In a tracked caravan mover, this hub joins a chain sprocket to the notched plastic wheels that drive one track. It turns on a fixed 20 mm axle.

Distances are from the outer face of the first bearing:
- two 6004 bearings, 42 mm outside and 12 mm wide, with their outer faces at 0 and 122.4 mm;
- three wheel sections, each 33 mm wide, side by side between about 6.5 mm and the sprocket. Their bore will be moulded to suit the hub, which must stay within 80 mm across, and within 67 mm from 102 mm on, where the chain's plates run. Each section has 26 notches, which must line up with the next one's;
- a flat steel sprocket, 5 mm thick, with its inner face at 106.2 mm.

Torque peaks at 75 N m, in both directions. The outer bearing rings turn under load and must not creep. Worn wheels and sprockets are replaced at a depot, with the hub reused. 3,000 hubs a year, used outdoors.

Plastic wheels need a broad drive face, and the same shape is wanted along the whole hub. An extruded section gives that at no machining cost: a 50 mm tube with a 39 mm bore and four keys, 10 mm wide, reaching 65 mm across. At 75 N m each key carries about 650 N over 99 mm of wheel, under 2 MPa. A quarter turn is 6.5 notches, so a section can also go on with its notches half a pitch out: the marks moulded on the sections must all lie over the same pair of keys.

The ends are turned. Both bearing seats are bored to 41.98 mm, a press fit that stops creep. At the chain end the keys stop at 106.2 mm as a shoulder, and a 46.92 mm spigot centres the sprocket. The keys' ends are tapped M5 on a 56 mm circle, so four screws hold the sprocket with no added flange. They clamp it hard enough to drive by friction.

A retaining-ring groove at the other end keeps the wheels on. They have 0.6 mm of play in a 99.6 mm space, and slide off once that ring or the sprocket is removed.

The part in FreeCAD (millimetres):

```python
"""Drive hub, along z about its middle: the first bearing's outer face is at z = -61.2, and the chain end is up.

FRAME_ROOM, ARM_IN, ARM_OUT, STACK and the sizes named _Y are counted from the vehicle's middle, where that face lies at 72.8.
"""

import FreeCAD as App
import Part
from FreeCAD import Vector

FRAME_ROOM = (75, 193)  # between the two walls of the frame that carries the axle
FRAME_WEB = (4.5, 4.5)
ARM_IN, ARM_OUT = FRAME_ROOM[0] - FRAME_WEB[0], FRAME_ROOM[1] + FRAME_WEB[1]  # inner faces of the two arms that hold the axle, one beyond each end of the hub
CIRCLIPS = {20: (1.2, 19, 1.3, 2.6, 4), 50: (2, 47, 2.15, 5.1, 6.9)}  # DIN 471: thickness, groove, its width, ring width, lug
HUB_BEARING = (20, 42, 12, 27)
_, BEARING_D, BEARING_W, _ = HUB_BEARING
BEARING_SEAT = BEARING_D - 0.02  # N7, for C3 bearings: the outer ring turns under load, and aluminium grows with heat
END_PLAY = 0.6
SHIM_T = 2
HUB_D, HUB_BORE, HUB_L, HUB_Y = 50, 39, ARM_OUT - ARM_IN - 2 * SHIM_T - END_PLAY, (ARM_IN + ARM_OUT) / 2
HUB_KEY_W, HUB_KEY_R, HUB_KEY_FILLET = 10, 32.5, 3  # four keys drive the wheels, and take the sprocket's screws in their ends
WHEELS = 3
WHEEL_L = 33
SPROCKET_Y, SPROCKET_BORE, SPROCKET_PLAY, SPROCKET_PCD, SPROCKET_THREAD = 179, 47, 0.08, 56, (13, 16)
WHEEL_Y = SPROCKET_Y - END_PLAY / 2 - WHEELS * WHEEL_L
STACK = (WHEEL_Y - END_PLAY / 2, SPROCKET_Y)  # the faces that keep the wheels on a hub


def turned(points):
    """A solid of revolution about z, from the (radius, z) points of its half section."""
    corners = [Vector(r, 0, z) for r, z in points]
    face = Part.Face(Part.makePolygon(corners + corners[:1]))
    return face.revolve(Vector(0, 0, 0), Vector(0, 0, 1), 360)


_, groove, slot, _, _ = CIRCLIPS[HUB_D]
end, seat = HUB_L / 2, HUB_L / 2 - BEARING_W
bottom, top = STACK[0] - HUB_Y, STACK[1] - HUB_Y
r, spigot = HUB_D / 2, (SPROCKET_BORE - SPROCKET_PLAY) / 2

# Outside, with the circlip's groove below and the sprocket's spigot above
body = turned([
    (0, -end), (r - 0.5, -end), (r, -end + 0.5),
    (r, bottom - slot), (groove / 2, bottom - slot), (groove / 2, bottom), (r, bottom),
    (r, top), (spigot, top), (spigot, end - 0.5), (spigot - 0.5, end), (0, end),
])

# Each bar makes two opposite keys
bar = Part.makeBox(2 * HUB_KEY_R, HUB_KEY_W, top - bottom, Vector(-HUB_KEY_R, -HUB_KEY_W / 2, bottom))
bar = bar.makeFillet(HUB_KEY_FILLET, [e for e in bar.Edges if e.BoundBox.ZLength > 1])
tube = body.multiFuse([bar, bar.rotated(Vector(0, 0, 0), Vector(0, 0, 1), 90)]).removeSplitter()

# Bore and bearing seats
seat_r = BEARING_SEAT / 2
tube = tube.cut(turned([
    (0, -end), (seat_r + 0.5, -end), (seat_r, -end + 0.5), (seat_r, -seat), (HUB_BORE / 2, -seat),
    (HUB_BORE / 2, seat), (seat_r, seat), (seat_r, end - 0.5), (seat_r + 0.5, end), (0, end),
]))

# The sprocket's screws
for x, y in ((1, 0), (0, 1), (-1, 0), (0, -1)):
    start = Vector(x * SPROCKET_PCD / 2, y * SPROCKET_PCD / 2, top)
    tube = tube.cut(Part.makeCylinder(2.5, SPROCKET_THREAD[0], start, Vector(0, 0, -1)))
    tube = tube.cut(Part.makeCylinder(2.1, SPROCKET_THREAD[1], start, Vector(0, 0, -1)))

result = tube.removeSplitter()
Part.show(result)
```
